- Keeps a plug-in circuit board from bending along its length, which would crack the solder under a large chip.
- The board is glass-epoxy, 145 x 68.9 x 1.57 mm; the finished card weighs 90 g and must survive 30 g shocks, or 26 N.
- Datum: x from the board's top edge, y from its front edge, z up from its upper face.
- Four plated holes of 2.4 mm at x 51.5, y 9, 51.3, 98 and 137.
- Room: x from 49.0 (a heat sink's side) to 56.1 (the board's edge); up to 14.4 mm above the board and 2.6 mm below it.
- Small parts up to 4 mm tall stand on the board along this line.
- It goes on from above and is soldered with the other leaded parts.
- 200,000 needed yearly.

Bending out of the board's plane calls for height, so the part is an upright web with its top folded over. Steel DC01, 1.2 mm thick, is cheap and stiff, and tin plating lets it take solder. A progressive die trims, folds and parts it.

The bar runs from y 5.8 to 143.5, nearly the whole board. Its web spans z 4.5 to 9, which clears the 4 mm parts, and the top is 3 mm wide. That section has about 12 mm⁴, or 2.5 N m²; the board alone has about 0.5 N m².

Four feet drop from the web. Each stands on the board with a shoulder 3.4 mm wide, so the height is set without a fixture. Below it a pin of 1.8 x 1.2 mm, 2.16 mm across its corners, enters the 2.4 mm hole and ends 1.03 mm under the board, where solder locks it.

The part in CadQuery (millimetres):

```python
"""Stiffener.

y and z are the board's; x = 0 is the middle of the web, which stands at x 51.5 on the board.
"""

import cadquery as cq

BAR_Y = (5.8, 143.5)
BAR_T = 1.2
BAR_R = 0.6
BAR_W = 3
BAR_TOP = 9
BAR_LOW = 4.5
FOOT_Y = (9, 51.3, 98, 137)
FOOT_W = 3.4
FOOT_PIN = 1.8
FOOT_L = 2.6
BAR_EDGE = [  # y, z, corner radius: the web's lower edge with its feet
    (BAR_Y[0], BAR_LOW, 0.4),
    *[(y + side * w / 2, z, r) for y in FOOT_Y for side in (-1, 1)
      for w, z, r in ((FOOT_W, BAR_LOW, 0.8), (FOOT_W, 0, 0.4), (FOOT_PIN, 0, 0), (FOOT_PIN, -FOOT_L, 0.6))[::-side]],
    (BAR_Y[1], BAR_LOW, 0.4)]

bend_z = BAR_TOP - BAR_T - BAR_R

# the upright web, each corner rounded by its own radius
web = (
    cq.Workplane("YZ", origin=(-BAR_T / 2, 0, 0))
    .polyline([(BAR_Y[0], bend_z), *[(y, z) for y, z, _ in BAR_EDGE], (BAR_Y[1], bend_z)])
    .close()
    .extrude(BAR_T)
)
for y, z, radius in BAR_EDGE:
    if radius:
        web = web.edges(cq.selectors.NearestToPointSelector((0, y, z))).fillet(radius)

# the bend and the flange
flange = (
    cq.Workplane("XZ", origin=(0, BAR_Y[0], 0))
    .moveTo(-BAR_T / 2, bend_z)
    .threePointArc(
        (BAR_T / 2 + BAR_R - (BAR_R + BAR_T) * 0.5 ** 0.5, bend_z + (BAR_R + BAR_T) * 0.5 ** 0.5),
        (BAR_T / 2 + BAR_R, BAR_TOP),
    )
    .lineTo(BAR_W - BAR_T / 2, BAR_TOP)
    .lineTo(BAR_W - BAR_T / 2, BAR_TOP - BAR_T)
    .lineTo(BAR_T / 2 + BAR_R, BAR_TOP - BAR_T)
    .threePointArc(
        (BAR_T / 2 + BAR_R - BAR_R * 0.5 ** 0.5, bend_z + BAR_R * 0.5 ** 0.5),
        (BAR_T / 2, bend_z),
    )
    .close()
    .extrude(BAR_Y[0] - BAR_Y[1])
)

result = web.union(flange)
```
